A sonar disc looks out sideways through a 38 mm opening in a robot's 2 mm polycarbonate wall. Design what holds it there from inside.

- Sonar: a can 37.6 mm across, with a rim 43 mm across and 1.5 mm thick. The can reaches 6 mm behind the rim's front, with two contacts beyond.
- A foam ring, 43 x 38 x 3 mm, lies between the wall and the rim's front and must press the sonar back.
- The wall is flat above and below the opening, from 17 mm noseward to 5 mm tailward of its middle, and up to 24 mm above it, where it rounds in toward the deck. Toward the nose it curves in by 0.3 mm at the rim's edge, and there the foam should be pressed to about 2.1 mm. Toward the tail it curves away by about 2 mm.
- No fastener may show outside.
- Load: a 50 N push on the sonar from outside.
- Numbers: 200 a year.

With no fastener allowed outside, the holder is glued to the wall. Printed ABS suits 200 a year without a mould, and hot melt joins it to polycarbonate.

The ring is 47 mm across. A 43.7 mm pocket takes the sonar's rim on a seat all round, and a 38.3 mm bore lets the can and its contacts through. The bore's edge is chamfered by 0.5 mm on the seat.

Only the wall above and below the opening is flat, so the ring has just two feet there, each spanning 70°. They stand 2.4 mm ahead of the rim's front: 2.1 for the foam plus 0.3 for the curve. The flat ends a little short of them: at their tail ends the wall curves away by up to about 1 mm, and at the upper one's top edge it curves in by 0.2 mm. So the hot melt is laid on at least 0.2 mm thick, which the foam takes up, and must fill a little over 1 mm at the tail ends. The foam is pressed above, below and toward the nose, and so holds the rim on its seat; toward the tail, where the wall curves away, it hangs free.

A 50 N push pulls on the glue. The feet offer about 210 mm², so it sees 0.24 MPa. The flat back lies on the print bed, and nothing overhangs.

The model, in OpenSCAD:

```openscad
// Side sonar ring. z = 0 is the rim's front; z points out through the wall, and y points up.

$fn = 96;

LEAD_IN = 0.5;
CAN_D = 37.6;
RIM_D = 43;
RIM_T = 1.5;
// its back and its lip count from the rim's front
RING_D = 47;
RING_T = 4.5;
RING_LIP = 0.8;
RING_PLAY = 0.7;
GASKET_GAP = 2.1;
// the side wall is flat only above and below the opening
across = 51;
spread = 70;
starts = [55, 235];
SIDE_SAG = 0.3;

// How far the wall and the gasket hold the sonar's rim off the wall's middle.
sag = GASKET_GAP + SIDE_SAG;

bore = (RIM_D + RING_PLAY) / 2;
can = (CAN_D + RING_PLAY) / 2;
eps = 0.01;

module foot() {
    rotate_extrude(angle = spread)
        translate([RIM_D / 2, -RING_T])
            square([(across - RIM_D) / 2, RING_T + sag]);
}

// The rim's seat and the can's hole, with a lead-in between them.
module opening() {
    rotate_extrude()
        polygon([
            [0, -RING_T - eps],
            [can, -RING_T - eps],
            [can, -RIM_T - LEAD_IN],
            [can + LEAD_IN, -RIM_T],
            [bore, -RIM_T],
            [bore, sag + eps],
            [0, sag + eps]
        ]);
}

difference() {
    union() {
        translate([0, 0, -RING_T])
            cylinder(d = RING_D, h = RING_T + RING_LIP);
        for (start = starts)
            rotate([0, 0, start])
                foot();
    }
    opening();
}
```
